A drop side on a cargo bed swings about a fixed pin at its front end. Its bottom beam is an open square tube, and the pin needs a bearing in the tube's end.

Datum: the middle of the tube's end. The tube is 50 x 50 mm with 4 mm corners. The pivot axis lies 8 mm outboard of the middle and 15 mm below it. The pin is 12 mm thick and comes out of a plate that stands 9 mm from the tube's end. In assembly the side may end up 4 mm nearer to that plate. It is put onto the pin at a slant of 2.5°.

The side weighs about 6 kg, turns by hand through 180°, and can be pushed with 0.9 kN. Make 200 a year.

A flat plate welded on the tube's end closes it and holds the pin. Its outline is that of the tube, 50 x 50 mm with 4 mm corners, so it is set flush with the tube's four sides for welding. Nothing holds it there, and a square fits any way round, so it is clamped with the hole 15 mm below the tube's middle and 8 mm outboard. Turned over, the plate can also bring the hole 8 mm below and 15 mm outboard, which is wrong.

The space sets the thickness. Of the 9 mm to the plate, 4 mm may be lost in assembly, and some air must stay. At 4 mm thick there is always 1 mm left. The pressure from 0.9 kN on 12 x 4 mm is only 19 MPa, so mild steel will do.

The hole is 12.4 mm. At a slant of 2.5° that still leaves 0.2 mm of play on the pin, so the side slips on. That is for bare metal: 0.06 mm of paint all round on both pin and hole would take 0.24 mm, so both must be masked when the bed and the side are painted.

Below the hole only 3.8 mm of metal remains. That part hangs on the pin when the side is down, and then it carries little more than the side's own weight.

The model, in build123d:

```python
"""Front side cap.

The origin is on the pivot axis, 8 mm outboard of the middle of the tube's end and 15 mm below it; x points outboard and y up.
SIDE_X, SIDE_Z and SIDE_AXIS are places in the vehicle: x from its middle, z from the ground.
"""

from build123d import *

SIDE_TUBE = {"type": "box", "w": 50, "h": 50, "wall": 1.2, "r": 4}
PIN_BAR = {"type": "round", "d": 12}
SIDE_X = 520
SIDE_Z = 662
SIDE_CAP = 4
SIDE_AXIS, SIDE_BORE = (503, 672), PIN_BAR["d"] + 0.4  # x, z


def flat(sketch, thickness):
    with BuildPart() as part:
        extrude(sketch, thickness, dir=(0, 0, 1))
    return part.part


hole = SIDE_BORE

size, (x, z) = SIDE_TUBE["w"], SIDE_AXIS
with BuildSketch() as cap:
    with Locations((SIDE_X - size / 2 - x, SIDE_Z + size / 2 - z)):
        RectangleRounded(size, size, SIDE_TUBE["r"])
    Circle(hole / 2, mode=Mode.SUBTRACT)

result = flat(cap.sketch, SIDE_CAP)
```
